Behind two long slots in a robot's rear cover sit an 80 mm loudspeaker and an 80 mm fan, side by side, 60 mm to each side of the middle. Something must fill the slots that lets sound and air through but keeps fingers out.
- Slots: 320 × 14 mm with round ends, centred at heights 411 and 440 mm from the floor.
- The cover's inside is curved both ways: radius about 377 mm from the robot's upright axis at height 425, and an upright arc of 617 mm radius centred at height 375.
- A window pane is fixed to the same inside face from height 464 mm upward.
- The slots' outline must stay clean from outside, with no fixing in view.
- Visitors poke at it. Indoor, orange colour, 10 a year.

One strip serves both slots. It is 336 mm long and 59 mm high, which gives an 8 mm lap round them for bonding from inside, and it ends 9 mm below the window pane.

The strip must match a face that curves both ways. Flat sheet would have to be stretched to do that, so it is printed in PA12, 3 mm thick, with 0.15 mm left for glue, and painted.

Each slot shows 19 upright slits at 16 mm pitch. They are 3 mm wide, too narrow for a finger, and 12 mm high, so they stay inside the slot's edges even if the strip is bonded up to 1 mm off. The broad bars between them stand up to poking.

The price is airflow: 38 slits of 3 × 12 mm open only about 14 cm², and the fan faces just some of them. The cooling has to be tested with the grille in place; narrower pitch is the first thing to change.

The model, in CadQuery:

```python
"""Grille. A slitted strip behind the slots; it passes sound and air and keeps fingers out."""

import math
import cadquery as cq

WALL = 3  # the rear cover's, as a mean; what is bonded inside takes up how its sheet thins
BOND = 0.15  # glue line
BARREL_BOTTOM = 83
BARREL_TOP = 599
PACK_R, PACK_ARC, PACK_BAND = 382, 620, (265, 375)
PACK_FOOT = (333, BARREL_BOTTOM)
PACK_KNEE = (341, 140)
SLOT_HALF, SLOT_Z, SLOT_H = 160, (411, 440), 14
GRILLE_T, GRILLE_LAP, SLIT_W, SLIT_PITCH, SLIT_COUNT = 3, 8, 3, 16, 19
VENT_Z = sum(SLOT_Z) / 2


def cos(degrees):
    return math.cos(math.radians(degrees))


def on_arc(centre, radius, z):
    """Radius from the robot's axis, and slope of the normal, where an arc of a profile passes the height z."""
    slope = math.degrees(math.asin((z - centre[1]) / radius))
    return centre[0] + radius * cos(slope), slope


def pack_at(z, out=0):
    if z < PACK_BAND[0]:
        (r0, z0), (r1, z1) = (PACK_FOOT, PACK_KNEE) if z < PACK_KNEE[1] else (PACK_KNEE, (PACK_R, PACK_BAND[0]))
        slope = -math.degrees(math.atan2(r1 - r0, z1 - z0))
        return r0 + (r1 - r0) * (z - z0) / (z1 - z0) + out / cos(slope), slope
    return (PACK_R + out, 0) if z < PACK_BAND[1] else on_arc((PACK_R - PACK_ARC, PACK_BAND[1]), PACK_ARC + out, z)


def pack_band(outer, inner, z, height, half):
    """A strip that follows the rear cover's upper face, between two depths; square as seen from behind."""
    levels = (z - height / 2, z, z + height / 2)
    front, back = [[(-pack_at(level, out)[0], level) for level in levels] for out in (outer, inner)]
    return (
        cq.Workplane("YZ")
        .moveTo(*front[0])
        .threePointArc(front[1], front[2])
        .lineTo(*back[2])
        .threePointArc(back[1], back[0])
        .close()
        .revolve(180, (0, 0, 0), (0, 1, 0))
        .intersect(cq.Workplane("XY").box(2 * PACK_R, 2 * half, 4 * BARREL_TOP))
    )


slits = (
    cq.Workplane("YZ", origin=(0, 0, VENT_Z))
    .rarray(SLIT_PITCH, SLOT_Z[1] - SLOT_Z[0], SLIT_COUNT, 2)
    .rect(SLIT_W, SLOT_H - 2)
    .extrude(PACK_R)
)

grille = pack_band(
    -WALL - BOND,
    -WALL - BOND - GRILLE_T,
    VENT_Z,
    SLOT_Z[1] - SLOT_Z[0] + SLOT_H + 2 * GRILLE_LAP,
    SLOT_HALF + GRILLE_LAP,
).cut(slits)

result = grille
```
